The moving table of a guided air cylinder carries 20 kg trays. Coordinates are from its middle lengthwise, from the slot crosswise, and up from the mounting face, in mm.

- Two guide runners, 27 wide, are centred at ±52.5 and 25 across, tops at 49. Each has four M3 threads on 15 x 20.
- The piston's shuttle, 22 wide over the slot, moves just below: top at 51.8, wipers out to ±75.5.
- A steel drive key, 20 x 22 x 6, fixes underneath over the slot by two M3 screws, its underside at 48.5.
- Pins of 4 mm at ±66 over the slot hold the wipers.
- Tray plates use four 1/4-20 UNC screws on 137.2 x 45.7, which go 12.7 deep.
- Shock absorbers may strike the ends at 26 across, 55.5 up.

The top may be at most 72 up. Stops put about 750 N through the key. Keep it light. 2,000 a year.

The section is the same from end to end apart from pockets and holes, so it is extruded in 6063-T6, sawn to 147 mm and milled.

The tray screws settle the height. The front part, over the shuttle, is 12.7 mm thick, just their depth. With 0.5 mm of air above the shuttle, the top comes to 65 mm. The front threads run through, so a longer screw would hit the shuttle; fitters must be told. Over the runners the table is 16 mm thick. A lip behind them reaches 1.5 mm below their tops with 0.4 mm of play, for lining up.

The width is 58 mm, which holds the 45.7 mm pattern with about 6 mm to each edge. Two pockets of 28 x 52 mm underneath leave a 3 mm roof and save weight between key and runners. The key sits in its own pocket, 20.1 mm long, so the pocket's walls take the 750 N and the two screws only hold it up. Each end has an M6 thread for an absorber's striker.

The part in build123d (millimetres):

```python
"""Table."""

import math
from typing import NamedTuple
from build123d import *

LEAD_IN = 0.3
DRILL_POINT = 140
M3, M5, M6 = (3, 0.5), (5, 0.8), (6, 1)
UNC_1_4 = (6.35, 1.27)  # 1/4-20 UNC
REAR_Y = 40.5
RAIL_Y = 25
RAIL_Z = 36
RUNNER_X = 52.5
RUNNER_W = 27
RUNNER_TOP = RAIL_Z + 13
RUNNER_HOLES = [(x, y) for x in (-7.5, 7.5) for y in (-10, 10)]
EAR_Y = 26
EAR_Z = 55.5
CENTRING_SEAT = (9, 1.6)  # 9 H8 for centring rings
SHUTTLE_W = 22
WIPER_PIN_X, WIPER_PIN_D = 66, 4
TABLE_L, TABLE_FRONT, TABLE_TOP, TABLE_LIP = 147, -17.5, 65, 47.5
RUNNER_SEAT = (RAIL_Y - RUNNER_W / 2 + 0.3, RAIL_Y + RUNNER_W / 2 + 0.4)  # from y to y
TABLE_ROWS = [RAIL_Y - 30, RAIL_Y - 10, RAIL_Y + 10]
INCH_PATTERN, INCH_DEPTH = (137.2, 45.7), 12.7
TABLE_T = INCH_DEPTH  # the front part holds the inch threads' whole depth, so that their screws stay clear of the shuttle and the end wipers
TABLE_UNDER = TABLE_TOP - TABLE_T
SIDE_INSETS, SIDE_Z = (12.5, 27), 59
TABLE_SINK, TABLE_EDGE = 7, 0.6
POCKET_X, POCKET, POCKET_TOP = 26.5, (28, 52, 6.5), 62
KEY_L = 20
KEY_TOP = 54.5
KEY_PLAY = 0.1
KEY_SCREWS, KEY_POCKET = [(-5.5, 3), (5.5, 3)], (KEY_L + KEY_PLAY, 29, 3)
UP = (0, 0, 1)
DOWN = (0, 0, -1)
BACK = (0, 1, 0)
SIDES = (-1, 1)


class Holes(NamedTuple):
    """Like holes in one face. All depths are measured from the mouth."""
    name: str
    mouths: list
    way: tuple
    d: float
    depth: float
    thread: tuple = ()  # major diameter, pitch, depth
    seat: tuple = ()  # counterbore: diameter, depth
    flat: bool = False
    reamed: bool = False
    through: bool = False
    chamfered: bool = True  # if tapped or reamed


def drill(*groups):
    """Cuts these holes into the part that is being built."""
    for h in groups:
        mouth, start = h.thread[0] if h.thread else h.d, h.seat[1] if h.seat else 0
        lead, end = LEAD_IN if h.chamfered and (h.thread or h.reamed) else 0, h.depth + (0.5 if h.through else 0)
        steps = [(0, 0), (h.seat[0], 0), h.seat] if h.seat else [(0, 0)]
        steps += [(mouth + 2 * lead, start), (mouth, start + lead)] if lead else [(mouth, start)]
        steps += [(mouth, h.thread[2]), (h.d, h.thread[2]), (h.d, end)] if h.thread and h.thread[2] < h.depth else [(mouth, end)]
        with BuildPart() as tool:
            turned(steps + [(0, end if h.flat or h.through else end + h.d / 2 / tan(DRILL_POINT / 2))])
        with Locations(*[Plane(at, z_dir=h.way) for at in h.mouths]):
            add(tool.part, mode=Mode.SUBTRACT)


def tan(degrees):
    return math.tan(math.radians(degrees))


def outline(corners, radius=0):
    """A polygon; a corner's third number is its own radius."""
    with BuildSketch() as sketch:
        points = [c[:2] for c in corners]
        area = sum(a[0] * b[1] - a[1] * b[0] for a, b in zip(points, points[1:] + points[:1]))
        Polygon(*(points if area > 0 else points[::-1]), align=None)
        for c in corners:
            if r := c[2] if len(c) > 2 else radius:
                fillet(sketch.vertices().sort_by_distance((c[0], c[1], 0))[0], r)
    return sketch.sketch


def turned(steps):
    """Revolves a profile of (diameter, z) about z."""
    revolve(Plane.XZ * outline([(d / 2, z) for d, z in steps]), Axis.Z)


def table_section():
    front, rear = RUNNER_SEAT
    return outline([(TABLE_FRONT, TABLE_UNDER), (front, TABLE_UNDER), (front, RUNNER_TOP, 0), (rear, RUNNER_TOP, 0), (rear, TABLE_LIP), (REAR_Y, TABLE_LIP),
                    (REAR_Y, TABLE_TOP - TABLE_EDGE, 0), (REAR_Y - TABLE_EDGE, TABLE_TOP, 0), (TABLE_FRONT + TABLE_EDGE, TABLE_TOP, 0), (TABLE_FRONT, TABLE_TOP - TABLE_EDGE, 0)], 0.5)


def table_holes():
    def tapped(name, places, d, thread, seat=()):
        """Through the thin front part, and through the thick part over the runners."""
        rows = {TABLE_T: [p for p in places if p[1] < SHUTTLE_W / 2], TABLE_TOP - RUNNER_TOP: [p for p in places if p[1] > SHUTTLE_W / 2]}
        return [Holes(name, [(x, y, TABLE_TOP) for x, y in row], DOWN, d, t, (*thread[:2], min(thread[2], t)), seat, through=True) for t, row in rows.items() if row]

    middle = (TABLE_FRONT + REAR_Y) / 2
    return {
        "top": [Holes("runner screws", [(s * RUNNER_X + x, RAIL_Y + y, TABLE_TOP) for s in SIDES for x, y in RUNNER_HOLES], DOWN, 3.4, TABLE_TOP - RUNNER_TOP, seat=(6.2, TABLE_SINK), through=True),
                *tapped("centring threads", [(0, y) for y in TABLE_ROWS], 4.2, (*M5, 12), CENTRING_SEAT),
                *tapped("load threads", [(s * RUNNER_X, y) for s in SIDES for y in TABLE_ROWS[:2]], 4.2, (*M5, 12)),
                *tapped("inch threads", [(s * INCH_PATTERN[0] / 2, middle + t * INCH_PATTERN[1] / 2) for s in SIDES for t in SIDES], 5.1, (*UNC_1_4, INCH_DEPTH)),
                Holes("wiper pins", [(s * WIPER_PIN_X, 0, TABLE_TOP) for s in SIDES], DOWN, WIPER_PIN_D - 0.02, TABLE_T, reamed=True, through=True)],
        "under": [Holes("key screws", [(x, y, KEY_TOP) for x, y in KEY_SCREWS], UP, 2.5, 8.5, (*M3, 7))],
        "front": [Holes("side threads", [(s * (TABLE_L / 2 - inset), TABLE_FRONT, SIDE_Z) for s in SIDES for inset in SIDE_INSETS], BACK, 5, 11.6, (*M6, 10))],
        "ends": [Holes("striker thread", [(s * TABLE_L / 2, EAR_Y, EAR_Z)], (-s, 0, 0), 5, 12, (*M6, 10)) for s in SIDES],
    }


with BuildPart() as table:
    extrude(Plane.YZ * table_section(), TABLE_L / 2, both=True)
    with BuildSketch(Plane.XY.offset(POCKET_TOP)):
        with Locations(*[(s * POCKET_X, (TABLE_FRONT + REAR_Y) / 2) for s in SIDES]):
            RectangleRounded(*POCKET)
    extrude(amount=-POCKET_TOP, mode=Mode.SUBTRACT)
    with BuildSketch(Plane.XY.offset(KEY_TOP)):
        RectangleRounded(*KEY_POCKET)
    extrude(amount=-KEY_TOP, mode=Mode.SUBTRACT)
    for holes in table_holes().values():
        drill(*holes)

result = table.part
```
